- Holds a 4 kg wire feeder behind the elbow of a welding arm.
- Datum: z = 0 on top of four spacers on the elbow; x forward, y across, in mm.
- Spacers: M8 screws at x = −78 and −12, y = −22 and 30.
- Feeder, above: M6 screws at x = −246 and −180, y = −42 and 20. It is at welding voltage, so each screw has an insulating bush 8.8 across.
- Hose clamp on top: two M5 at (−45, −50) and (−45, −16).
- Load: the feeder's centre lies near x = −230, as its motor juts out behind; count three times its weight, 120 N.
- The elbow's flank is at y = −60 below z = −26. The lower arm sweeps past at y = −72.
- 400 a year.

The feeder hangs 152 mm behind the last spacers: 120 N × 0.152 = 18 N m. A flat 4 mm plate, 102 mm wide less two 8.4 mm holes, would see 18,000 / (85 × 4² / 6) = 79 MPa. That is safe in mild steel, but the plate would dip by more than a millimetre at each swing.

So I fold a leg down along the near edge, which stiffens it for one bend. It reaches nearly 45 mm below the plate at its deepest and tapers toward both ends. Its faces lie at y = −63 and −67: 3 mm from the elbow's flank and 5 from the passing arm.

The feeder's holes are 9 mm, to take the insulating bushes. The clamp's M5 threads are tapped straight into the sheet. Two more 9 mm holes stand in the leg. The plate is laser cut, folded and powder coated.

CAD program (FreeCAD, mm):

```python
"""Feeder bracket. Here z counts from the elbow's axis: the spacers' top, z = 0 in the brief, lies at z = 130."""

import math
import FreeCAD as App
import Part
from FreeCAD import Vector


def grid(us, vs):
    return [(u, v) for u in us for v in vs]


def rounded(*corners):
    """The face inside a polygon whose corners (point, radius) are filleted."""
    arcs, ends = [], []
    for k, (here, radius) in enumerate(corners):
        back, on = ((corners[i % len(corners)][0] - here).normalize() for i in (k - 1, k + 1))
        if radius:
            half = back.getAngle(on) / 2
            reach = radius / math.tan(half)
            middle = here + (back + on).normalize() * (radius / math.sin(half) - radius)
            start, end = here + back * reach, here + on * reach
            arcs.append([Part.Arc(start, middle, end).toShape()])
        else:
            start = end = here
            arcs.append([])
        ends.append((start, end))
    edges = []
    for k, arc in enumerate(arcs):
        edges += arc
        edges.append(Part.LineSegment(ends[k][1], ends[(k + 1) % len(ends)][0]).toShape())
    return Part.Face(Part.Wire(edges))


CLAMP_PITCH = 34
SHELF = 130
BRACKET_THICK = 4
BRACKET_SCREWS = grid((-78, -12), (-22, 30))
BRACKET_CLAMP = (-45, -33)  # for the gas hose and the feeder's lead
INSULATOR_HOLE = 9  # washers and bushes keep the welding voltage off the bracket
FEEDER_SCREWS = grid((-246, -180), (20, -42))

BRACKET_EDGE = (-272, 4, -58)  # its leg passes 5 from the lower arm, and 3 from the elbow's tail
BEND_RADIUS = 5

x_min, x_max, y_bend = BRACKET_EDGE

# Plate
plate = rounded((Vector(x_min, y_bend, SHELF), 0), (Vector(x_max, y_bend, SHELF), 0),
                (Vector(x_max, 44, SHELF), 8), (Vector(x_min, 44, SHELF), 8)).extrude(Vector(0, 0, BRACKET_THICK))

# Bend
z_leg = SHELF - BEND_RADIUS
edge_face = Part.Face(Part.makePolygon([
    Vector(x_min, y_bend, SHELF),
    Vector(x_max, y_bend, SHELF),
    Vector(x_max, y_bend, SHELF + BRACKET_THICK),
    Vector(x_min, y_bend, SHELF + BRACKET_THICK),
    Vector(x_min, y_bend, SHELF),
]))
bend = edge_face.revolve(Vector(x_max, y_bend, z_leg), Vector(1, 0, 0), 90)

# Leg: u runs back from the bend's end, v runs down
y_leg = y_bend - BEND_RADIUS
leg_outline = [(0, 0, 0), (276, 0, 0), (276, 8, 3), (238, 40, 6), (96, 34, 10), (0, 16, 4)]
leg = rounded(*[(Vector(x_max - u, y_leg, z_leg - v), r) for u, v, r in leg_outline]).extrude(Vector(0, -BRACKET_THICK, 0))

# Holes
clamp_taps = [(BRACKET_CLAMP[0], BRACKET_CLAMP[1] + v) for v in (-CLAMP_PITCH / 2, CLAMP_PITCH / 2)]
holes = []
for spots, d in ((BRACKET_SCREWS, 8.4), (FEEDER_SCREWS, INSULATOR_HOLE), (clamp_taps, 5)):
    holes += [Part.makeCylinder(d / 2, BRACKET_THICK + 2, Vector(x, y, SHELF - 1)) for x, y in spots]
for u, v, d in [(216, 22, 9), (140, 22, 9)]:
    holes.append(Part.makeCylinder(d / 2, BRACKET_THICK + 2, Vector(x_max - u, y_leg + 1, z_leg - v), Vector(0, -1, 0)))

result = plate.multiFuse([bend, leg]).removeSplitter().cut(holes)
Part.show(result)
```
